Design the pressure shell round the front instrument bay of an underwater vehicle that works at 300 m (3.0 MPa outside); six are needed a year. It is 659 mm long between joint faces and flush with 400 mm neighbours. At each end it takes a spigot: 380.7 mm diameter for 23 mm, then 377.8 mm to a depth of 55 mm with two O-rings, and eight M6 threads 12 mm from the face, every 45 degrees from 22.5. A 374 mm frame, 6 mm thick, lies against the aft spigot's end, and the rack ahead of it needs a bore of at least 368 mm.

From the aft face, two 195 mm aluminium cups are let into the belly for good, pressure-tight, at 170 and 488. A transponder base (M5 at ±28 lengthwise, M12 x 1.5 connector between) sits on top at 317. To port come an M12 x 1.5 valve at 317 and an anode at 170 (M5 at ±30). A lifting eye with a 28 mm base stands at the crown, on the aft joint line; when it is off, a flush 30 mm plug takes its place.

Sea pressure and welding decide this shell. 6061 tube of 400 x 14 mm gives a hoop stress of 3.0 x 200 / 14 = 43 MPa and a bore of 372 mm, which the rack passes.

The cup openings are 195.3 mm wide. A 12 mm outside bevel leaves a root of 2 mm fore and aft, but 4.2 mm at the sides, where the opening cuts the curved wall aslant. A root run from inside therefore comes first, and the weld then fills the whole wall. Welding softens 6061, so the shell is treated back to T6, and only then are joints and ports milled, true to each other.

Each socket steps from 381 to 378 mm, so the O-rings pass the screw holes without touching them. It runs 61 mm deep, which also houses the frame, and a ramp then leads the rack's glides into the raw bore.

The M5 threads are blind: the drill stops 8.45 mm deep and leaves 5.5 mm of wall. Connector and valve sit on 26 mm spot faces, because an O-ring cannot seal on the curve. A 31 mm notch at the crown clears the lifting eye and its plug.

The part in FreeCAD (millimetres):

```python
"""Fore section."""

import math
import FreeCAD as App
import Part
from FreeCAD import Vector

HULL_R = 200
WALL = 14  # the whole hull, with stiffening ribs inside its joints, buckles at 100 bar, 3.3 times the pressure at 300 m
INNER_R = HULL_R - WALL
MID_FORE = 2680
FORE_END = 3339
LAND_R, LAND_LONG, SEAL_R, SOCKET_LONG, SOCKET_RAMP = 190.5, 23, 189, 61, 5  # the ramp leads the racks' glides into the tube's raw bore
LEAD = math.tan(math.radians(60))  # length of a 30 degree lead-in for each mm of its depth
JOINT_SCREW_AT, JOINT_ANGLES = 12, [22.5 + 45 * k for k in range(8)]
SUNK = 0.3  # countersunk heads lie this far under a curved skin
HULL_TAP = 7.25
PORT_D = 12
PORT_SPOT = 26
PORT_SEAT = 198
PORT_SIDE = 270
VENT_X = 2997
ANODE_SCREWS = [(x, 0) for x in (-30, 30)]
FORE_ANODE_X = 2850
EYE_NOTCH = 31
PINGER_X = 2997
PINGER_SCREWS = [(x, 0) for x in (-28, 28)]
LOG_X = 3168
WEIGHT_X = 2850  # the aft cup; stations count from the vehicle's stern, and this shell starts at 2680
WELL_D = 195
WELD_GAP, WELD_BEVEL = 0.3, 12  # the bevel is filled with weld and dressed flush, and is drawn empty
PITCH = {3: 0.5, 4: 0.7, 5: 0.8, 6: 1, 8: 1.25, 10: 1.5, 12: 1.75}
CLEAR = {3: 3.4, 4: 4.5, 5: 5.5, 6: 6.6, 8: 9, 10: 11}
SINK = 2.24  # ISO 10642 head diameter over d


def turn(profile):
    """Revolves a closed profile of (length, radius)."""
    points = [Vector(a, r, 0) for a, r in profile]
    half = Part.Face(Part.makePolygon(points + points[:1]))
    return half.revolve(Vector(0, 0, 0), Vector(1, 0, 0), 360)


def bore(d, deep, above=0):
    """A hole down from the origin; it starts above a curved face."""
    return Part.makeCylinder(d / 2, deep + above, Vector(0, 0, -deep))


def tapped(d, deep, above=0):
    """A blind thread, drilled a pitch and a half deeper."""
    pitch = PITCH[d]
    return [bore(d, deep, above), bore(d - pitch, deep + 1.5 * pitch)]


def countersunk(d, deep, sunk=0):
    rim = SINK * d / 2 + sunk
    return [bore(CLEAR[d], deep), Part.makeCone(0, rim + 1, rim + 1, Vector(0, 0, -rim))]


def pos(x, y, z):
    return App.Placement(Vector(x, y, z), App.Rotation())


def radial(x, r, angle):
    """A place on a radius of the hull, z outward; the angle runs from the top to starboard."""
    return App.Placement(Vector(x, 0, 0), App.Rotation(Vector(1, 0, 0), angle)) * pos(0, 0, r)


def placed(tools, places):
    """A copy of the tools at each place."""
    return [tool.transformed(place.toMatrix()) for place in places for tool in tools]


def skin(y, radius=HULL_R):
    return math.sqrt(radius**2 - y**2)


SOCKET = [(0, LAND_R + 0.5), (0.5 * LEAD, LAND_R), (LAND_LONG, LAND_R), (LAND_LONG + (LAND_R - SEAL_R) * LEAD, SEAL_R), (SOCKET_LONG, SEAL_R),
          (SOCKET_LONG + SOCKET_RAMP * LEAD, SEAL_R - SOCKET_RAMP)]


def socket(x, way):
    """The female half of a hull joint, from the end at x into the shell."""
    recess = turn([(x, 0), *[(x + way * s, r) for s, r in SOCKET], (x + way * SOCKET[-1][0], 0)])
    places = [radial(x + way * JOINT_SCREW_AT, HULL_R, a) for a in JOINT_ANGLES]
    return recess, placed(countersunk(6, WALL, SUNK), places)


def hull_tube(long, wells):
    tube = turn([(0, INNER_R), (0, HULL_R), (long, HULL_R), (long, INNER_R)])
    tube = tube.cut(placed([bore(WELL_D + WELD_GAP, HULL_R / 4, 1)], [radial(x, HULL_R, 180) for x in wells]))
    outside = max(tube.Faces, key=lambda face: face.Area)
    rims = [wire for wire in outside.Wires if not wire.isSame(outside.OuterWire)]
    tube = tube.makeChamfer(WELD_BEVEL, [edge for rim in rims for edge in rim.Edges])
    for x, way in ((0, 1), (long, -1)):
        recess, screws = socket(x, way)
        tube = tube.cut(recess).cut(screws)
    return tube


def hull_port(x, angle, d=PORT_D, spot=PORT_SPOT, floor=PORT_SEAT):
    return placed([bore(spot, 0, HULL_R - floor + 1), bore(d, WALL + 1)], [radial(x, floor, angle)])


def hull_threads(x, angle, points):
    places = [radial(x, 0, angle) * pos(u, y, round(skin(y), 1)) for u, y in points]
    return placed(tapped(5, HULL_TAP, 1), places)


def lift_notches(*ends):
    return placed([bore(EYE_NOTCH, WALL, 1)], [pos(x, 0, HULL_R) for x in ends])


section = hull_tube(FORE_END - MID_FORE, [WEIGHT_X - MID_FORE, LOG_X - MID_FORE])
section = section.cut(hull_port(PINGER_X - MID_FORE, 0))
section = section.cut(hull_threads(PINGER_X - MID_FORE, 0, PINGER_SCREWS))
section = section.cut(hull_port(VENT_X - MID_FORE, PORT_SIDE))
section = section.cut(hull_threads(FORE_ANODE_X - MID_FORE, PORT_SIDE, ANODE_SCREWS))
section = section.cut(lift_notches(0))

result = section
Part.show(result)
```
